This plate carries one sprung, steered drive wheel of a forklift; we build 80 a year. The origin is the steering axis on the plate's underside, x towards the steering reducer.

**Below**
- Slewing ring: 300 mm outside, 239.95 mm spigot, eight M12 on a 270 mm circle from 22.5°.
- Two arms at y = ±200: M16 at x = 143, 191, 239, 287. They swing ±2° at most about a pivot at x = 470, 295 mm down.
- Two M16 stop posts at radius 186, ±30°.

**Above**
- Reducer at x = 200: 80 mm spigot, M8 at ±45.
- Springs, 63 mm outside, at (−170, ±230.7): 7.2 kN each at rest, 11 kN at full bump. Fixed 24 mm guides pass through them.
- M18 × 1 switch at x = −185.
- Grease block at (405, −80), M5 at ±19 in x. Its lines drop at −45°: a 12 mm elbow at radius 135, an M8 nozzle at radius 160.

The leg is 551 mm wide inside.

One flat plate holds ring and reducer, because their centre distance sets the gear mesh. It is laser-cut from 19 mm S355. The 240 and 80 mm bores and a 304 mm ring seat, 1 mm deep, are then milled in one set-up. Four 6.6 mm holes hold the plate for that.

Across the ring bore about 302 mm of width remains. At full bump the springs bend it with 22 kN × 170 mm = 3.7 kN m, or about 210 MPa, before counting the bolted ring's stiffness.

The guides stand still while the plate swings, so they pass through slots 46 mm long and 32 mm wide. At 1.7° of droop the plate's top moves about 9 mm lengthwise, and the slot allows 11 mm. Sideways there are 4 mm.

The plate is 542 mm wide, leaving over 4 mm at each side of the leg. A narrow tongue reaches out to the grease block, so the whole plate needn't be longer.

CAD program (CadQuery, mm):

```python
"""Rocker plate."""

import math
import cadquery as cq

T10 = 9.53
T19 = 19.05
CLEAR = {3: 3.4, 4: 4.5, 5: 5.5, 6: 6.6, 8: 9, 10: 11, 12: 13.5, 16: 17.5, 20: 22, 22: 22.5}
HALF = 1300
WELL = 720
LEG_IN, LEG_OUT = WELL + T19, HALF - T10
LEG_HALF = (LEG_OUT - LEG_IN) / 2
MODULE = 4
GEAR_TEETH = 80
PINION_TEETH = 20
PINION_X = MODULE * (GEAR_TEETH + PINION_TEETH) / 2
RING_PILOT = 240
RING_D = 300
RING_SEAT_D, RING_SEAT = RING_D + 4, 1
PLATE_BACK, PLATE_FRONT, PLATE_HALF = -215, 310, 271
OUTER_PCD = 270
REDUCER_PILOT = 80
REDUCER_SCREWS = [(x, y) for x in (-45, 45) for y in (-45, 45)]
STOP_R = 186
STOP_ANGLE = 30
HOME_X = -185
GREASE_BLOCK = (405, -80)
GREASE_BLOCK_SCREWS = [(-19, 0), (19, 0)]
LEDGE_W, LEDGE_HOLES = 90, (-170, 90, 280)
LEDGE_Y = LEG_HALF - LEDGE_W / 2
SPRING_X = LEDGE_HOLES[0]
ARM_Y = 200
ARM_SCREWS = [143 + 48 * k for k in range(4)]
SPRING_SLOT = (46, 32)  # keeps the plate off the spring guides under side load
SIDES = (-1, 1)


def bolt_circle(d, count, start=0):
    return [(d / 2 * math.cos(a), d / 2 * math.sin(a)) for a in (math.radians(start + 360 * k / count) for k in range(count))]


def about(centre, points):
    return [(centre[0] + x, centre[1] + y) for x, y in points]


def rect(x0, x1, y0, y1, r):
    return (
        cq.Workplane("XY")
        .center((x0 + x1) / 2, (y0 + y1) / 2)
        .rect(abs(x1 - x0), abs(y1 - y0))
        .extrude(T19)
        .edges("|Z")
        .fillet(r)
    )


OUTER_BOLTS = bolt_circle(OUTER_PCD, 8, 22.5)
STOP_POSTS = [bolt_circle(2 * STOP_R, 1, hand * STOP_ANGLE)[0] for hand in SIDES]
RING_PORT, GEAR_PORT = (bolt_circle(d, 1, -45)[0] for d in (OUTER_PCD, MODULE * GEAR_TEETH))


def module_plate():
    """The slewing ring's seat is milled in one set-up with both bores."""
    return (
        rect(PLATE_BACK, PLATE_FRONT, -PLATE_HALF, PLATE_HALF, 5)
        .union(rect(PINION_X, GREASE_BLOCK[0] + 30, GREASE_BLOCK[1] - 22, GREASE_BLOCK[1] + 22, 5))
        .faces(">Z")
        .workplane(origin=(0, 0, 0))
        .pushPoints(about(GREASE_BLOCK, GREASE_BLOCK_SCREWS)).hole(5)
        .pushPoints([RING_PORT]).hole(CLEAR[12])
        .pushPoints([GEAR_PORT]).hole(8)
        .pushPoints([(0, 0)]).hole(RING_PILOT)
        .pushPoints([(PINION_X, 0)]).hole(REDUCER_PILOT)
        .pushPoints(OUTER_BOLTS).hole(CLEAR[12])
        .pushPoints(STOP_POSTS).hole(16)
        .pushPoints(about((PINION_X, 0), REDUCER_SCREWS)).hole(8)
        .pushPoints([(HOME_X, 0)]).hole(18)
        .pushPoints(FIXTURE_HOLES).hole(CLEAR[6])
        .cut(cq.Workplane("XY").circle(RING_SEAT_D / 2).extrude(RING_SEAT))
    )


FIXTURE_HOLES = [(x, y) for x in (-130, 130) for y in (-130, 130)]  # hold a module plate while its seats are cut

result = (
    module_plate()
    .faces(">Z")
    .workplane(origin=(0, 0, 0))
    .pushPoints([(x, side * ARM_Y) for x in ARM_SCREWS for side in SIDES])
    .hole(CLEAR[16])
    .pushPoints([(SPRING_X, side * LEDGE_Y) for side in SIDES])
    .slot2D(*SPRING_SLOT)
    .cutThruAll()
)
```
